This housing is both gearbox and swinging arm of a floor robot's left wheel. Datum: pivot axis at the motor's face; x along the arm, y up, z outward.

- Motor, z below 0: can 24.4, nose 6.4 x 1.5, M3 holes at y ±8.5; screws 4 long, at most 2 deep.
- Pivot cradle: bore 27.9, z -2.8 to -0.3.
- Pins 2 x 16 at x 12, 24, 36, from z 0.6, 3, 6. Gears: radius 9.4, undersides z 3.3, 6.8, 10.3.
- Axle x 50: bush 7 x 4 from z 2.5; gear radius 10.3.
- Cover on z 19.8; screws 2.2 x 6.5 at x 18 and 42, y ±10.9.
- At z 18.8: spring hook at (14, 23), 3.5 N toward +x. Drooped 24°, a stop meets it 67.5 behind and 16.1 below the pivot. By 20°, it pushes a switch lever at (-9, 20) back 2.
- Upper stop: x 50, y 14.1, z 8.

Wheel: 13 N, 0.3 N m. 100,000 yearly.

One ABS moulding seats the inner end of every shaft. It is a round-ended tub of radius 14.2 with 1.8 walls, which leaves about 2 round the largest gear.

A collar of 27.6, 6 long, surrounds the motor and turns in the cradle with 0.3 of play. The floor is 2.3 thick under the motor's screws, so they enter the can by 1.7.

The pin seats are 1.98 wide for a press fit. Their bosses rise to 0.2 below each gear. The third boss is the tallest, so it is cored from outside to avoid a thick lump. The bush has a tight seat with a lead-in. The four screw bosses stand in the gaps between the gears.

Spring ear, stop lug and switch finger all lie in one 2 mm layer at the open rim. They come out of the two mould halves without slides. The lug's round end, radius 3 at (67, 15.5), meets the lower stop.

The part in build123d (millimetres):

```python
"""Left wheel case."""

from functools import cache
from math import atan2, degrees, hypot
from build123d import *

WALL, THIN, RIB = 2, 1.6, 1.2
DRAFT = 1
RIB_DRAFT = 0.6
LEAD_IN = 0.4
THIN_R = THIN / 2
ROOT_R = WALL / 4
SMALL_SCREW_L = 6.5
SMALL_PILOT = 1.8
SMALL_CLEAR = 2.6
SMALL_BOSS = 4.8
PIN_TIGHT = 1.98
PIN_SLIP = 2.06
MODULE = 0.5
FINAL_MODULE = 0.7
PINION_TEETH = 12
CLUSTER_TEETH = 36
WHEEL_GEAR_TEETH = 28
LEVEL = 3.5
END_PLAY = 0.4
GEAR_BOSS_D = 4.4
STAGE = MODULE * (PINION_TEETH + CLUSTER_TEETH) / 2
FINAL_STAGE = FINAL_MODULE * (PINION_TEETH + WHEEL_GEAR_TEETH) / 2
MOTOR_D = 24.4
MOTOR_NOSE_D = 6.4
ARM = 3 * STAGE + FINAL_STAGE
CASE_R, CASE_WALL, CASE_H, FIRST_LEVEL = 14.2, 1.8, 19.8, 3.3
CASE_SCREWS = [(s, side * 10.9) for s in (18, 42) for side in (-1, 1)]
WHEEL_PINS = (0.6, 3, 6)
WHEEL_MOTOR_HOLES = 17
MOTOR_SEAT_T = 2.3
COLLAR_D = 27.6
COLLAR_L = 6
SPRING_EAR, TAIL_ROOT, TAIL_LUG, LUG_R = (14, 23), (55, 10.5), (67, 15.5), 3  # along the arm and up
FINGER_ROOT, DROP_FINGER = (-12.3, 5.5), (-15.3, 16.1)  # it trips its switch at 17 of the 20 that the wheel drops
AXLE_D = 4
BUSH_D = 7
BUSH_L = 4
BUSH_GRIP = 2.8
INNER_BUSH_Z = 2.5
BUSH_BOSS_D = 10.6


def discs(d, *at):
    with BuildSketch() as sketch:
        with Locations(*at or [(0, 0)]):
            Circle(d / 2)
    return sketch.sketch


def plates(w, h, r, *at):
    with BuildSketch() as sketch:
        with Locations(*at or [(0, 0)]):
            RectangleRounded(w, h, r) if r else Rectangle(w, h)
    return sketch.sketch


def bar(a, b, width):
    """A bar with round ends, from centre to centre."""
    with BuildSketch() as sketch:
        with Locations(((a[0] + b[0]) / 2, (a[1] + b[1]) / 2)):
            SlotCenterToCenter(hypot(b[0] - a[0], b[1] - a[1]), width, rotation=degrees(atan2(b[1] - a[1], b[0] - a[0])))
    return sketch.sketch


def gather(*sketches, less=(), within=None):
    """Sketches joined into one, less others, and clipped."""
    with BuildSketch() as sketch:
        for each in sketches:
            add(each)
        for each in less:
            add(each, mode=Mode.SUBTRACT)
        if within:
            add(within, mode=Mode.INTERSECT)
    return sketch.sketch


def pad(sketch, z0, z1, draft=DRAFT, mode=Mode.ADD):
    """Extrudes a plan sketch from z0 to z1; it narrows toward z1."""
    return extrude(Pos(0, 0, z0) * sketch, amount=abs(z1 - z0), dir=(0, 0, 1 if z1 > z0 else -1), taper=draft, mode=mode)


def pocket(sketch, z0, z1, draft=DRAFT):
    return pad(sketch, z0, z1, draft, Mode.SUBTRACT)


def lead_in(d, z, way, *at):
    """Chamfers the mouths of round holes that start at z and run up (way 1) or down (-1)."""
    pocket(discs(d + 2 * LEAD_IN, *at), z, z + way * (LEAD_IN + 0.1), 45)


def blend(builder, r, *levels, inside=True, where=lambda point: True):
    """Rounds the inside corners, or the outside edges, that lie at these heights; without heights, those that the last feature left."""
    last, sides, corners = set(builder.edges(Select.LAST)), {}, []
    for face in builder.faces():
        for edge in face.edges():
            sides.setdefault(edge, []).append(face)
    for edge, faces in sides.items():
        picked = any(all(abs(vertex.Z - z) < 0.01 for vertex in edge.vertices()) for z in levels) if levels else edge in last
        if picked and len(faces) == 2 and where(middle := edge @ 0.5):
            turn = faces[0].normal_at(middle).cross(faces[1].normal_at(middle)).dot(edge % 0.5)
            if (-turn if inside else turn) > 0.1:
                corners.append(edge)
    fillet(sorted(corners, key=lambda edge: -edge.length), r)


GEAR_LEVELS = [FIRST_LEVEL + k * LEVEL for k in range(4)]
GEAR_AXES = [((k + 1) * STAGE, 0) for k in range(3)]


def case_plan(grow=0):
    return bar((0, 0), (ARM, 0), 2 * (CASE_R + grow))


def bush_seat(floor_z, way):
    """A press seat on the axle's line, with a lead-in."""
    tight, grip_z = discs(BUSH_D - 0.08, (ARM, 0)), floor_z + way * BUSH_GRIP
    pocket(tight, floor_z, grip_z, 0)
    pocket(tight, grip_z, floor_z + way * BUSH_L, -15)


@cache
def make_left_wheel_case():
    motor_screws, rim = [(0, side * WHEEL_MOTOR_HOLES / 2) for side in (1, -1)], CASE_H - WALL
    with BuildPart() as case:
        pad(case_plan(), CASE_H, 0, RIB_DRAFT)
        pad(discs(COLLAR_D), 0, -COLLAR_L)
        # Spring ear, tail lug and the finger that works the drop switch
        ear = gather(bar((SPRING_EAR[0], CASE_R - 1), SPRING_EAR, 8), less=[discs(3, SPRING_EAR)])
        pad(gather(ear, bar(TAIL_ROOT, TAIL_LUG, 2 * LUG_R), bar(FINGER_ROOT, DROP_FINGER, 2 * WALL)), CASE_H, rim, 0)
        pocket(case_plan(-CASE_WALL), CASE_H, CASE_WALL, RIB_DRAFT)
        blend(case, CASE_WALL / 2, CASE_WALL)
        pocket(discs(MOTOR_D + 0.4), -COLLAR_L, 0)
        blend(case, THIN_R)
        pad(discs(SMALL_BOSS - 0.4, *CASE_SCREWS), CASE_H, CASE_WALL, -RIB_DRAFT)
        blend(case, ROOT_R)
        pocket(discs(SMALL_PILOT, *CASE_SCREWS), CASE_H, CASE_H - SMALL_SCREW_L, RIB_DRAFT)
        pocket(discs(SMALL_CLEAR, *CASE_SCREWS), 0, CASE_H - SMALL_SCREW_L - THIN, RIB_DRAFT)
        # Seats of the motor's screws, the pins and the bush
        pad(plates(9, 2 * (CASE_R - THIN), 0), CASE_WALL, MOTOR_SEAT_T, 0)
        for at, level, pin_z in zip(GEAR_AXES, GEAR_LEVELS, WHEEL_PINS):
            pad(discs(GEAR_BOSS_D, at), CASE_WALL, level - END_PLAY / 2, RIB_DRAFT)
            blend(case, ROOT_R)
            pocket(discs(PIN_TIGHT, at), level, pin_z, 0)
            lead_in(PIN_TIGHT, level - END_PLAY / 2, -1, at)
        # The tallest boss is cored from outside
        pocket(discs(PIN_SLIP, GEAR_AXES[-1]), 0, WHEEL_PINS[-1] - RIB, RIB_DRAFT)
        pad(discs(BUSH_BOSS_D, (ARM, 0)), CASE_WALL, INNER_BUSH_Z + BUSH_L - 0.2, RIB_DRAFT)
        blend(case, ROOT_R)
        bush_seat(INNER_BUSH_Z, 1)
        pocket(discs(AXLE_D + 1, (ARM, 0)), INNER_BUSH_Z, CASE_WALL - 0.2, 0)
        pocket(gather(discs(MOTOR_NOSE_D + 0.1), discs(3.4, *motor_screws)), 0, MOTOR_SEAT_T, 0)
        lead_in(MOTOR_NOSE_D + 0.1, 0, 1)
    return case.part


result = make_left_wheel_case()
```
